This blade folds into a pocket knife and is held by a spring, with no lock. Datum: the pivot axis; x to the handle's butt, y to its back, in mm.

- Turns on a 3 mm pin in a 2.8 slot.
- Travel 170°; shut, its back stands 10° out of the handle. It must rest shut, midway and open.
- The spring presses with about 85 N at rest. Its flat inner face passes 4.6 from the pivot, rising 3.5° to the butt; its front end runs from (−4.2, 4.6) to (−4.5, 8), and can take the open stop's load.
- Shut, the edge clears the spring: (15.5, 5.6), (35.5, 7.1), (55.5, 8.0), (79.5, 6.2). The point stays 1 above the handle's rim at y = −5.9.
- Starts at 3 N or more at the point; opens with 20 N or less by thumbnail.
- Edge 50 to 76 long, sharpened at home; 100 N at its middle.
- Fruit juice, damp; 300 a year.

Stainless steel 420 at about 55 HRC stands fruit juice and still sharpens on a household stone. The blank is laser cut, drilled and nicked while soft, then hardened and ground to 2.75 mm, which leaves 0.05 mm of running play.

The tang is square, and at each rest it holds the spring's face 4.6 mm from the pivot. Its sides fall 5° away from the spring, so a rounded corner bears 3.5 mm off the pivot: 85 × 3.5 = 300 Nmm, or 3.9 N at the point, 77 mm out.

A step behind the tang meets the spring's end when open; its root has a 0.5 mm radius. Shut, a kick 13 mm from the pivot lands on the spring and keeps the edge about 1.9 mm off it. It carries 0.12 mm of stock for stoning.

The edge is 61 mm long, ground at 4° a side to a 0.3 mm land and honed at 18° a side. The nail nick, 15.5 mm long and 0.8 mm deep, lies outside the handle.

The model, in CadQuery:

```python
"""Blade: origin at the pivot, x toward the point, y toward the cutting edge, z from the middle of its thickness.

Shut, these axes lie turned by TILT from the handle's.
"""

from math import cos, radians, sin, tan
import cadquery as cq

SPRING_T = 2.8
FIT = 0.05  # of the drawn wire in every metal piece
PIVOT_AT, PIVOT_D = (4.5, 6.3), 3  # the pin's place from the handle's front and edge side, and its wire; bears 730 N under a cut of 100 N
TRAVEL = 170  # the closed spine already stands 10 degrees out, so this brings it in line; half stop midway
TILT = TRAVEL - 180  # the closed blade's spine against the handle
SLOPE = 3.5  # the spring's inner face where tang and kick bear on it
CLOSED = 90 + SLOPE - TILT  # which way the spring lies from the closed blade's pivot
HALF_STOP = CLOSED + TRAVEL / 2  # which way the tang's end looks
TANG, TANG_R = 4.6, 0.8  # from the pivot to the spring, closed, half open and open; the tang's corners
LEVER = (TANG - TANG_R) * tan(radians(TRAVEL / 4))  # the square tang's sides fall 5 degrees away from the spring, so a corner pulls the blade to each stop
END_ANGLE = 5  # the tang's step and the spring's end are cut to match, so that the end drops past the step
BLADE_T = SPRING_T - 0.05  # running play between the liners
SPINE = -7.9
STEP, ROOT_R = PIVOT_AT[0] + 0.03, 0.5  # the open stop, which meets the spring's end; its root lies clear of the spring
CLIP, PEAK_R = [(47.5, SPINE), (51.5, -4.5), (57, -0.7), (63, 2.4), (76.5, 9.3)], 2
HEEL, BELLY = (15.8, 6.5), (54, 10.6)  # the cutting edge
KICK, KICK_L, HOLLOW, CHOIL_R = 12.5, 1, 0.5, 1  # the closed stop and the reliefs beside it
KICK_STOCK = 0.12  # for fitting: with it the shut point rests 1.2 inside the liners, stoned off 1.8
LAND, FLAT_ANGLE = 0.3, 4  # the flat grind follows the edge, and leaves it this thick for honing
EDGE_ANGLE = 18  # each side
SPINE_T, SPINE_ANGLE = 2.1, 30  # a narrow bevel runs along each side of the spine
SWEDGE_L, SWEDGE_W = 10.4, 2.2
NICK_X, NICK_Y, NICK_L, NICK_W, NICK_DEPTH, NICK_R = 39.3, -7.2, 15.5, 2.5, 0.8, 0.5


def polar(r, angle):
    return cq.Vector(r * cos(radians(angle)), r * sin(radians(angle)))


def on_tang(out, side):
    """A point on the tang's edge side (1) or back (-1), so far from the pivot toward its end."""
    return polar(out, HALF_STOP) + polar(side * (LEVER + TANG_R), HALF_STOP - 90)


CORNERS = [on_tang(TANG, side) for side in (1, -1)]
BACK, STEP_NORMAL = polar(1, HALF_STOP), polar(1, END_ANGLE)
ROOT = CORNERS[1] + BACK * ((cq.Vector(STEP, SPINE) - CORNERS[1]).dot(STEP_NORMAL) / BACK.dot(STEP_NORMAL))
KICK_FACE = [polar(TANG + KICK_STOCK, CLOSED) + polar(along, CLOSED - 90) for along in (KICK, KICK + KICK_L)]


def cutting_edge():
    return cq.Workplane().moveTo(*HEEL).lineTo(*BELLY).tangentArcPoint(CLIP[-1], relative=False).wire()


def rounded_clip():
    """The clip's curve from the end of the peak's rounding, and the x at which the rounding leaves the spine."""
    clip = cq.Workplane().spline(CLIP).val()
    first, last = clip.paramAt(0), clip.paramAt(1)
    low, high = first, first + 0.2 * (last - first)
    for _ in range(50):
        middle = (low + high) / 2
        point, along = clip.positionAt(middle, mode="parameter"), clip.tangentAt(middle, mode="parameter")
        if point.y + PEAK_R * along.x < SPINE + PEAK_R:
            low = middle
        else:
            high = middle
    return clip.trim(middle, last), point.x - PEAK_R * along.y


def blade_profile():
    choil = (HEEL[0] - 1.8 * CHOIL_R, HEEL[1])
    belly_middle = cutting_edge().edges("%CIRCLE").val().positionAt(0.5)
    clip, peak_x = rounded_clip()
    peak_end, tip = clip.startPoint(), clip.endPoint()
    outline = (
        cq.Workplane()
        .moveTo(tip.x, tip.y)
        .threePointArc(belly_middle, BELLY)
        .lineTo(*HEEL)
        .radiusArc(choil, CHOIL_R)
        .lineTo(KICK_FACE[1].x, KICK_FACE[1].y)
        .lineTo(KICK_FACE[0].x, KICK_FACE[0].y)
        .sagittaArc(on_tang(0, 1), HOLLOW)
        .polyline([*CORNERS, ROOT, (STEP, SPINE), (peak_x, SPINE)], includeCurrent=True)
        .radiusArc((peak_end.x, peak_end.y), -PEAK_R)
        .wire()
    )
    return cq.Wire.assembleEdges([*outline.val().Edges(), clip])


ALONG = (cq.Vector(*BELLY) - cq.Vector(*HEEL)).normalized()
PLUNGE = cq.Plane(origin=cq.Vector(*HEEL), xDir=cq.Vector(0, 0, 1).cross(ALONG), normal=ALONG)
NOTCH = cq.Vector(HEEL[0] + (HEEL[1] - SPINE) * ALONG.y / ALONG.x, SPINE, SPINE_T / 2)
SWEDGE_RUN = cq.Vector(SWEDGE_L, 0, (SPINE_T - BLADE_T) / 2)
SWEDGE = cq.Plane(origin=NOTCH, xDir=SWEDGE_RUN, normal=SWEDGE_RUN.cross(cq.Vector(SWEDGE_L, SWEDGE_W, 0)))


def flat_z(x, y):
    """Half the blade's thickness on the flat grind, behind the straight part of the edge."""
    return LAND / 2 - PLUNGE.toLocalCoords(cq.Vector(x, y, 0)).x * tan(radians(FLAT_ANGLE))


NICK_FLOOR, NICK_LIP = flat_z(NICK_X, NICK_Y) - NICK_DEPTH, flat_z(NICK_X + NICK_L / 2, NICK_Y + NICK_W)
NICK_SWEEP = NICK_L**2 / (8 * NICK_DEPTH) + NICK_DEPTH / 2

far = BELLY[1] - SPINE + 2
ahead = cq.Workplane(PLUNGE).rect(4 * far, 4 * far).extrude(4 * far)  # everything on the plunge's point side
swedge = cq.Workplane(SWEDGE).circle(2 * SWEDGE_L).extrude(BLADE_T).cut(ahead)
spine_bevel = (
    cq.Workplane("YZ", origin=(0, SPINE, SPINE_T / 2))
    .polyline([polar(-1, SPINE_ANGLE), polar(2, SPINE_ANGLE), (-1, 1)])
    .close()
    .extrude(CLIP[1][0])
    .intersect(ahead)
)

blade = cq.Workplane(obj=blade_profile()).toPending().extrude(BLADE_T / 2)
for points, r in ((CORNERS, TANG_R), ([ROOT], ROOT_R)):
    edges = [
        blade.edges("|Z").edges(cq.selectors.NearestToPointSelector((p.x, p.y, BLADE_T / 4))).val()
        for p in points
    ]
    blade = blade.newObject(edges).fillet(r)
for z, angle, width in ((LAND / 2, FLAT_ANGLE, far), (0, EDGE_ANGLE, 2)):  # flat grind, honed bevel
    grind = (
        cq.Workplane(PLUNGE)
        .center(0, z)
        .polyline([polar(0.4, -angle), (0.4, BLADE_T), polar(-width, -angle)])
        .close()
        .sweep(cutting_edge())
    )
    blade = blade.cut(grind)
blade = blade.cut(swedge).cut(spine_bevel)
blade = blade.mirror("XY", union=True)

nick_profile = (
    cq.Sketch()
    .polygon(
        [
            (NICK_Y, NICK_FLOOR),
            (NICK_Y + NICK_W, NICK_LIP),
            (NICK_Y + NICK_W, BLADE_T),
            (NICK_Y, BLADE_T),
            (NICK_Y, NICK_FLOOR),
        ]
    )
    .vertices("<Y")
    .fillet(NICK_R)
    .reset()
)
nick = (  # nail nick
    cq.Workplane("YZ", origin=(NICK_X, 0, 0))
    .placeSketch(nick_profile)
    .revolve(360, (0, NICK_FLOOR + NICK_SWEEP, 0), (1, NICK_FLOOR + NICK_SWEEP, 0))
)
pivot_hole = cq.Workplane().circle((PIVOT_D + FIT) / 2).extrude(BLADE_T, both=True)

result = blade.cut(nick).cut(pivot_hole)
```
